A toy puppy's neck is an upright tube standing on its trunk, and this piece is the dog's collar round the foot of that tube. The datum is the centre of the trunk's flat seat, which slopes 11° from level, down toward the front. The tube stands vertically there, 21.2 mm outside and 18.0 mm inside; its foot is cut parallel to the seat, and screws inside the tube hold it 1.0 mm above the seat. The wells of these three screws rise from the seat through the collar, and reach 8.9 mm from the tube's axis. Centred 8.6 mm behind the datum, a key rises 0.9 mm from the seat, 6.4 mm wide and 6.0 mm long at its top, with sides sloping 13°. The nodding head leaves room for 30 mm across and 5 mm above the seat. Small fingers will try to turn the collar and pull it off. We need 200,000 a year.

The tube's foot can do the holding. A flange 1.0 mm thick runs inward under it, down to an 18.2 mm hole, so the neck's screws clamp the collar and it needs no fastener of its own. Above the flange the bore starts at about 21.5 mm and widens upward, which clears the tube by at least 0.1 mm all round. A notch with 0.15 mm of play fits over the key and stops the collar turning.

It is moulded in ABS. The bore is upright while the seat slopes, so the mould opens along the tube's axis and parts on the slanting underside. The band narrows from 28.4 to 25.2 mm over its height of 4 mm, a taper of 22° on each side. That is more than the 11° slope, so even the steepest side still has about 11° of draft and no slide is needed. The top edge is rounded to 0.7 mm for the fingers.

The part in build123d (millimetres):

```python
"""Collar. The centre of the trunk's seat lies at (0, 0.3, 56.4); z points up along the tube, and the puppy looks along -y."""

import math
from build123d import *

WALL = 1.6
DRAFT = 0.8
NECK_Y = 0.3
NECK_D = 21.2
SEAT_Z = 56.4
SEAT_TILT = 11
COLLAR_D, COLLAR_TOP_D, COLLAR_H, COLLAR_FLANGE = 28.4, 25.2, 4.0, 1.0
COLLAR_KEY = (6.4, 6.0, 8.6)
UP, DOWN = (Align.CENTER, Align.CENTER, Align.MIN), (Align.CENTER, Align.CENTER, Align.MAX)


def sin(degrees):
    return math.sin(math.radians(degrees))


def cos(degrees):
    return math.cos(math.radians(degrees))


def tan(degrees):
    return math.tan(math.radians(degrees))


def at_z(z):
    return Plane.XY.offset(z)


def leaning(y, z, lean):
    """A plane across the puppy whose normal leans back from upright."""
    return Plane((0, y, z), x_dir=(1, 0, 0), z_dir=(0, sin(lean), cos(lean)))


SEAT = leaning(NECK_Y, SEAT_Z, -SEAT_TILT)


def boss(plane, d, length, *spots, draft=DRAFT, mode=Mode.ADD):
    """Round bosses or holes, d across on the plane and wider by their draft away from it; a negative length runs against its normal."""
    ends = (d / 2, d / 2 + abs(length) * tan(draft))
    with Locations(plane), Locations(*spots or [(0, 0)]):
        if draft:
            Cone(*(ends if length > 0 else ends[::-1]), abs(length), align=UP if length > 0 else DOWN, mode=mode)
        else:
            Cylinder(d / 2, abs(length), align=UP if length > 0 else DOWN, mode=mode)


def rib(plane, w, h, length, *spots, draft=DRAFT, mode=Mode.ADD):
    """The same for ribs and pockets, w by h."""
    for spot in spots or [(0, 0)]:
        ends = []
        for far, grow in ((0, 0), (length, abs(length) * tan(draft))):
            corners = [(spot[0] + i * (w / 2 + grow), spot[1] + j * (h / 2 + grow), far) for i, j in ((-1, -1), (1, -1), (1, 1), (-1, 1))]
            ends.append([plane.from_local_coords(corner) for corner in corners])
        sides = [[ends[0][k - 1], ends[0][k], ends[1][k], ends[1][k - 1]] for k in range(4)]
        with Locations(Location()):
            add(Solid(Shell([Face(Wire.make_polygon(face)) for face in ends + sides])).fix(), mode=mode)


def collar_key(play=0.0):
    """The key on the trunk's seat, which stops the collar turning; grown by the play, it cuts the collar's notch."""
    with BuildPart() as key:
        rib(SEAT.offset(COLLAR_FLANGE - 0.1 + play), COLLAR_KEY[0] + 2 * play, COLLAR_KEY[1] + 2 * play, -1.2 - play, (0, COLLAR_KEY[2]), draft=SEAT_TILT + 2)
    return key.part


with BuildPart() as collar:
    with BuildSketch(Plane(SEAT.origin, x_dir=(1, 0, 0), z_dir=-SEAT.y_dir)) as band:
        Polygon((0, 0), (COLLAR_D / 2, 0), (COLLAR_TOP_D / 2, COLLAR_H), (0, COLLAR_H), align=None)
        fillet(band.vertices().group_by(Axis.Y)[-1].sort_by(Axis.X)[-1], 0.7)
    revolve(axis=Axis(SEAT.origin, SEAT.z_dir))
    with BuildPart(mode=Mode.SUBTRACT):
        boss(at_z(SEAT_Z - 4), NECK_D + 0.2, 14, (0, NECK_Y))
        split(bisect_by=SEAT.offset(COLLAR_FLANGE))
    boss(at_z(SEAT_Z - 4), NECK_D - 2 * WALL + 0.2, 10, (0, NECK_Y), draft=0, mode=Mode.SUBTRACT)  # the neck clamps this flange
    add(collar_key(0.15), mode=Mode.SUBTRACT)

result = collar.part
```
